- Job: fix a switch cam's angle on the shaft of a valve's position box, in 5-degree steps that a fitter can change without tools.
- Datum: the floor of the cam's socket, where the hub's end rests. Distances run along the shaft, away from the cam.
- Cam: its socket is 2 mm deep, with 72 inner splines between 8.0 and 8.5 mm in radius. A spring holds the cam against the hub; the fitter pushes it off and turns it. From 3.5 mm on, fixed terminals leave the upper hub 8 mm of radius.
- Shaft: 9.95 mm in diameter, with a 2 mm cross hole at 4 mm for a spring pin.
- Below the lower hub, a fixed boss stands at 6.65 mm. That hub turns just above it and must stop the shaft from dropping.
- Loads: the spring and a microswitch's roller lever, over 50,000 open-and-shut cycles, dry and without grease.
- Two per box, so 6,000 a year.

The lower hub may rub on a fixed boss without grease, so I use acetal, which slides well dry. Moulding also gives the splines without any gear cutting.

The splines are 8.4 mm in radius, 0.5 mm deep and 2 mm long, with 0.1 mm of clearance in the socket. A flat cuts across them 7.2 mm from the axis. The gate is there, and its remnant has 0.8 mm of room before the socket's teeth, so the cam still slides on. The flat costs about 12 splines and leaves about 60, ample for a switch lever.

Behind the splines the body narrows to about 14 mm, which clears the terminals by 1 mm. Its wall round the shaft is 1.9 mm. The 2 mm pin hole is drilled through after moulding, so the mould needs no side core.

The hub is 6.5 mm long. That leaves 0.15 mm above the boss: free to turn, yet the shaft can hardly drop.

The model, in build123d:

```python
"""Cam hub."""

import math
from typing import NamedTuple
from build123d import *

LEFT = (-1, 0, 0)
UP = (0, 0, 1)
ON_BASE = (Align.CENTER, Align.CENTER, Align.MIN)


class Holes(NamedTuple):
    """Like holes: their mouths, the way in, their size, and any thread or countersink."""
    at: list
    along: tuple
    d: float
    depth: float
    thread: tuple = ()
    thread_depth: float = 0
    sink: float = 0


def polar(r, angle):
    return r * math.cos(math.radians(angle)), r * math.sin(math.radians(angle))


def slope(angle):
    return math.tan(math.radians(angle))


FIT = 0.05
BOX_SHAFT_D = 10
SPLINES, SPLINE_R, SPLINE_DEPTH, SPLINE_L, CAM_HUB_D, CAM_HUB_L = 72, 8.4, 0.5, 2, 14, 6.5
HUB_GATE_Y = SPLINE_R - 1.2  # a flat keeps the gate's vestige clear of the cam
HUB_PIN = Holes([(CAM_HUB_D / 2, 0, 4)], LEFT, 2, CAM_HUB_D)


def outline(points):
    """A face through the points (u, v) or (u, v, corner radius)."""
    clockwise = sum(a[0] * b[1] - b[0] * a[1] for a, b in zip(points, points[1:] + points[:1])) < 0
    with BuildSketch() as sketch:
        with BuildLine():
            Polyline(*[p[:2] for p in (points[::-1] if clockwise else points)], close=True)
        make_face()
        for u, v, radius in (p for p in points if len(p) == 3):
            fillet(sketch.vertices().sort_by_distance((u, v, 0))[0], radius)
    return sketch.face()


def spun(profile, plane=Plane.XZ):
    """A profile (radius, height) revolved about the plane's second axis."""
    return Solid.revolve(plane * outline(profile), 360, Axis(plane.origin, plane.y_dir))


def post(d, z0, z1, draft=0):
    """A round boss or core of diameter d at z0, which widens by its draft toward z1."""
    return spun([(0, z0), (d / 2, z0), (d / 2 + abs(z1 - z0) * slope(draft), z1), (0, z1)])


def facing(at, way):
    return Plane(at, z_dir=way).location


def drill(*groups):
    for holes in groups:
        with Locations(*[facing(at, holes.along) for at in holes.at]):
            Cylinder(holes.d / 2, holes.depth, align=ON_BASE, mode=Mode.SUBTRACT)
            if holes.thread:
                Cylinder(holes.thread[0] / 2, holes.thread_depth, align=ON_BASE, mode=Mode.SUBTRACT)
            if holes.sink:
                Cone(holes.sink / 2, 0, holes.sink / 2, align=ON_BASE, mode=Mode.SUBTRACT)


def splines(r):
    return outline([polar(r - SPLINE_DEPTH * (k % 2), 180 * k / SPLINES) for k in range(2 * SPLINES)])


def hub_moulding():
    with BuildPart() as hub:
        extrude(splines(SPLINE_R), SPLINE_L, dir=UP)
        split(bisect_by=Plane.ZX.offset(HUB_GATE_Y), keep=Keep.BOTTOM)
        add(post(CAM_HUB_D - 0.2, CAM_HUB_L, SPLINE_L, 1))
        add(post(BOX_SHAFT_D + FIT, CAM_HUB_L, 0, 0.5), mode=Mode.SUBTRACT)
    return hub.part


with BuildPart() as hub:
    add(hub_moulding())
    drill(HUB_PIN)

result = hub.part
```
